A drone camera tilts between two upright plates, and one of these pieces joins each of its sides to the plate there. All sizes run from the tilt axis. The plates are 3 mm thick with inner faces 20 mm apart. Each has a 21.3 mm round window, closed in front by two flanks that lie 3 mm from the axis and 30 degrees apart, and behind it a 2.2 mm curved slot at 15 mm radius for an M2 lock screw. The camera is 20 mm wide, 24 mm high and reaches 7.5 mm behind the axis; its M2 side screws are 9 to 16 mm apart, centred on the axis. It weighs up to 40 g and sees 10 g. The drone may lie in a car at 60 °C. The yearly need is 400.

The piece is a hub, a thin cheek and a lug in one PETG print, a filament that stays firm at 60 °C.

The hub is 21 mm across and 2.8 mm high, so it turns in the window and stays 0.2 mm below the plate's outer face. Its flat, 3 mm ahead of the axis, meets one flank at each end of the tilt. Two slots 2.2 mm wide take camera screws from 9 to 16 mm apart.

The cheek, 2 mm thick, lies inside the plate behind, above and below the camera, since the camera fills the 20 mm gap. The camera's seat is sunk 0.2 mm for play. Above, below and behind the camera it has 0.2 mm of play too, so it is 24.4 mm high and reaches 7.7 mm behind the axis: with just 24 mm for a camera 24 mm high, a print that comes out slightly tight won't let it in. The seat's corners have a radius of only 0.2 mm, since 1 mm would catch a square-cornered camera by 0.13 mm.

At 15 mm radius a 3 mm thick lug holds a brass M2 insert with 2 mm of plastic round it. The lock screw pulls this face against the plate.

The part in build123d (millimetres):

```python
"""Camera mount. x points back from the tilt axis; z = 0 lies on the inner face of the camera plate."""

from math import acos, cos, degrees, radians, sin
from build123d import *

M2_CLEAR = 2.2
SLIP, PUSH = 0.3, 0.2  # play of a printed piece: to slide, and to push on
HUB_D, HUB_H, HUB_FLAT, HUB_CORNER = 21, 2.8, 3, 1.5  # the hub takes the camera's screws; its flat front stops the tilt at both ends
LOCK_R, LUG_R = 15, 3.5  # tilt lock: an M2 screw in a curved slot
CHEEK_R, CHEEK_T, CHEEK_FRONT = 15.5, 2, 2
CAMERA_H, CAMERA_BACK, CAMERA_HOLES = 24, 7.5, (9, 16)  # DJI O3 and O4 Pro cameras, M2 side screws
INSERT_D, INSERT_L = 3, 3  # heat-set insert M2 x 3


def turned(x, y, angle):
    a = radians(angle)
    return x * cos(a) - y * sin(a), x * sin(a) + y * cos(a)


def both_flanks(half):
    """An upper half, and its mirror image across the x axis."""
    return [(x, -y, *rest) for x, y, *rest in half if y] + half[::-1]


tangent = degrees(acos((CHEEK_R - LUG_R) / LOCK_R))
with BuildPart() as mount:
    with BuildSketch():
        Circle(CHEEK_R)
        Polygon(*both_flanks([turned(CHEEK_R, 0, tangent), (LOCK_R + turned(LUG_R, 0, tangent)[0], turned(LUG_R, 0, tangent)[1])]), align=None)
        with Locations((CHEEK_FRONT, 0)):
            Rectangle(2 * CHEEK_R, 2 * CHEEK_R, align=(Align.MAX, Align.CENTER), mode=Mode.SUBTRACT)
    extrude(amount=-CHEEK_T)
    with Locations((LOCK_R, 0)):
        Cylinder(LUG_R, INSERT_L, align=(Align.CENTER, Align.CENTER, Align.MAX))
    with BuildSketch() as hub:
        Circle(HUB_D / 2)
        with Locations((-HUB_FLAT, 0)):
            Rectangle(HUB_D, HUB_D, align=(Align.MAX, Align.CENTER), mode=Mode.SUBTRACT)
        fillet(hub.vertices().group_by(Axis.X)[0], HUB_CORNER)
    extrude(amount=HUB_H)
    chamfer(mount.edges().group_by(Axis.Z)[-1], SLIP)
    with BuildSketch(Plane.XY.offset(PUSH)):  # seat of the camera, with play beside, above, below and behind it
        with Locations((CAMERA_BACK + PUSH, 0)):
            RectangleRounded(3 * CHEEK_R, CAMERA_H + 2 * PUSH, PUSH, align=(Align.MAX, Align.CENTER))
    extrude(amount=-CHEEK_T - PUSH, mode=Mode.SUBTRACT)
    with BuildSketch():
        with GridLocations(0, sum(CAMERA_HOLES) / 2, 1, 2):
            SlotCenterToCenter((CAMERA_HOLES[1] - CAMERA_HOLES[0]) / 2, M2_CLEAR, rotation=90)
    extrude(amount=HUB_H, mode=Mode.SUBTRACT)
    with Locations((LOCK_R, 0)):
        Hole(INSERT_D / 2)

result = mount.part
```
